The wafer lies directly on this plate while its photoresist bakes at up to 300 °C. Wafers follow SEMI M1, up to 200 mm, and are laid on from the front with tweezers. The face must be flat within 0.1 mm, and it sees resist, acetone and isopropanol.

Datum: centre of the underside, y to the rear. Beneath is a flat heater block, 205 mm square. M5 screws come up through it at (±35, -70), (±70, -35), (±35, 0), (±70, 35) and (±35, 70). They reach 9.1 mm above the joint and pull 550 N each. A sprung 3 mm temperature probe rises 11 mm above the joint at (0, -8).

When the lid shuts, a bar comes down at y = 104.5; no wafer may lie under it. Quantity: 300 a year.

Apart from a notch for the tweezers, a 200 mm wafer must lie on flat metal, so the plate is 205 mm square and its 0.5 mm chamfer leaves 204 mm. It is milled from aluminium tooling plate, which spreads heat and keeps its shape, then lapped and hard anodised against wear and solvent.

At 15 mm thick it takes all ten screws from below. The M5 holes are tapped 10.5 mm and drilled 12.2 mm deep, which leaves 2.8 mm under the face. The probe's well is 3.2 mm wide and ends 4 mm below the wafer; a 5 mm countersunk mouth leads the tip in.

Two holes of 2.98 mm take pressed 3 mm stop pins, 102 mm from the centre and 30° either side of the rear. A centred 200 mm wafer clears them by 0.5 mm. Pushed back, its rim stops 3.9 mm short of the bar. Wafers of 150 mm or less can reach under the bar, so they must be laid further forward. A notch at the front, 18 mm wide, 12 mm long and 2 mm deep, lets tweezers under the rim.

The model, in CadQuery:

```python
"""Work plate."""

from math import cos, radians, sin
import cadquery as cq

PLATE_W, PLATE_T, PLATE_R, BLOCK_T = 205, 15, 4, 12  # takes a SEMI M1 200 mm wafer
PLATE_CHAMFER = 0.5
NOTCH_W, NOTCH_L, NOTCH_H = 18, 12, 2  # lets tweezers under the wafer's rim
PIN_HOLE = 2.98
PIN_IN = 5.5
PIN_PILOT = 2.8
PIN_DRILL = 6.5
PIN_R, PIN_ANGLE = 102, 30  # two stops behind a centred 200 mm wafer
PLATE_SCREWS = [(s * x, y) for s in (-1, 1) for x, y in ((35, -70), (70, -35), (35, 0), (70, 35), (35, 70))]
PLATE_TAP = 10.5
PLATE_DRILL = 12.2
PROBE_AT = (0, -8)
PROBE_L = 23
PROBE_HOLE = 3.2
PROBE_MOUTH = 5
PINS = [(s * PIN_R * sin(radians(PIN_ANGLE)), PIN_R * cos(radians(PIN_ANGLE))) for s in (-1, 1)]

plate = (
    cq.Workplane("XY")
    .rect(PLATE_W, PLATE_W)
    .extrude(PLATE_T)
    .edges("|Z")
    .fillet(PLATE_R)
    .faces(">Z")
    .edges()
    .chamfer(PLATE_CHAMFER)
)
plate = (
    plate.faces(">Z")
    .workplane(origin=(0, 0, 0))
    .pushPoints([(0, -PLATE_W / 2)])
    .slot2D(2 * NOTCH_L, NOTCH_W, 90)
    .cutBlind(-NOTCH_H)
)
plate = (
    plate.faces(">Z")
    .workplane(origin=(0, 0, 0))
    .pushPoints(PINS)
    .hole(PIN_HOLE, PIN_IN)
    .pushPoints(PINS)
    .hole(PIN_PILOT, PIN_DRILL)
)
plate = (  # M5, blind
    plate.faces("<Z")
    .workplane(origin=(0, 0, 0))
    .pushPoints(PLATE_SCREWS)
    .hole(5, PLATE_TAP)
    .pushPoints(PLATE_SCREWS)
    .hole(4.2, PLATE_DRILL)
)
plate = (  # the mouth leads the floating tip in
    plate.faces("<Z")
    .workplane(origin=(*PROBE_AT, 0))
    .cskHole(PROBE_HOLE, PROBE_MOUTH, 90, PROBE_L - BLOCK_T)
)

result = plate
```
